Between two removable lids on top of a dispenser's base, this piece closes the middle and lies clamped between three cross bars and the table's slide unit. Measured from the lids' front edge and the base's centre line, the lids' inner edges are at ±68.3 mm, they are 3 mm thick and 520 mm deep and must lie level with it; the slide unit's M5 screws pass at ±62.5 mm, at 44, 240 and 410 mm back, and its 5 mm dowels at 60 mm to the right, at 56 and 422 mm back. The unit's motor, 56.4 mm square, hangs down into the base centred 482 mm back, its plug reaches forward to 445 mm and a sensor wire drops at 440 mm. On the centre line, 50 and 430 mm back, the M5 x 12 screws of the unit's two end buffers stop 1 mm short of the unit's underside; 300 are needed a year, for indoor use.

Clamped over three bars, the piece works as a spacer and a cover, so it must be flat and of even thickness. Laser-cut 5052-H32 sheet of 3.04 mm matches the lids and needs no bending.

At 136 mm wide it leaves a 0.3 mm seam to each lid, and the lids can come off while it stays under the slide unit.

One window, 60 x 74 mm, serves motor, plug and wire. It leaves 1.8 mm on each side of the motor and behind it, and runs forward to 438 mm, past the plug and the wire. An 8 mm strip closes it at the back.

Screw and dowel holes are all 5.5 mm. The 5 mm dowels therefore pass with 0.25 mm to spare all round and locate the slide unit on the bars, not on this sheet. Two 6.6 mm holes lie on the centre line, 50 and 430 mm back. They leave room for the tips of longer buffer screws, up to 14 mm; the 12 mm ones don't reach the sheet, and 16 mm ones could strike the bars beneath it.

CAD program (CadQuery, mm):

```python
"""Deck. The strip of the deck that lies under the Y bed, the bed of the table's slide unit"""

import cadquery as cq

PLATE = 3.04
CLEAR = {3: 3.4, 4: 4.5, 5: 5.5, 6: 6.6, 10: 11}
BOTH = (-1, 1)
DECK_D = 520
DECK_BAR_Y = (44, 240, 410)
BED_DOWEL = (60, 12)
HOME_U = 90
OVERRUN = 2  # from each end of the working travel to its buffer
ANCHOR_L = 40
BUFFER_NOSE = 18
Y_MOTOR_Y = 482
Y_BED_W = 136
Y_HOLD_V = 62.5
Y_TRAVEL = 300
MOTOR_WINDOW, MOTOR_WINDOW_U, MOTOR_WINDOW_R = (74, 60), 7, 5


def buffer_u(travel):
    reach = ANCHOR_L / 2 + BUFFER_NOSE
    return HOME_U - reach, HOME_U + travel + 2 * OVERRUN + reach


BED_DOWEL_Y = [y + BED_DOWEL[1] for y in DECK_BAR_Y[::2]]
BUFFER_SCREWS = [(0, Y_MOTOR_Y - u) for u in buffer_u(Y_TRAVEL)]
Y_BED_SCREWS = [(s * Y_HOLD_V, y) for s in BOTH for y in DECK_BAR_Y]
DOWELS = [(BED_DOWEL[0], y) for y in BED_DOWEL_Y]

window = (
    cq.Workplane("XY", origin=(0, Y_MOTOR_Y - MOTOR_WINDOW_U, 0))
    .rect(*MOTOR_WINDOW[::-1])
    .extrude(PLATE)
    .edges("|Z")
    .fillet(MOTOR_WINDOW_R)
)

result = (
    cq.Workplane("XY")
    .box(Y_BED_W, DECK_D, PLATE, centered=(True, False, False))
    .edges("|Z")
    .fillet(1)
    .cut(window)
    .faces(">Z")
    .workplane(origin=(0, 0, PLATE))
    # buffer screws' tips
    .pushPoints(BUFFER_SCREWS)
    .hole(CLEAR[6])
    # Y bed and dowels
    .faces(">Z")
    .workplane(origin=(0, 0, PLATE))
    .pushPoints(Y_BED_SCREWS + DOWELS)
    .hole(CLEAR[5])
)
```
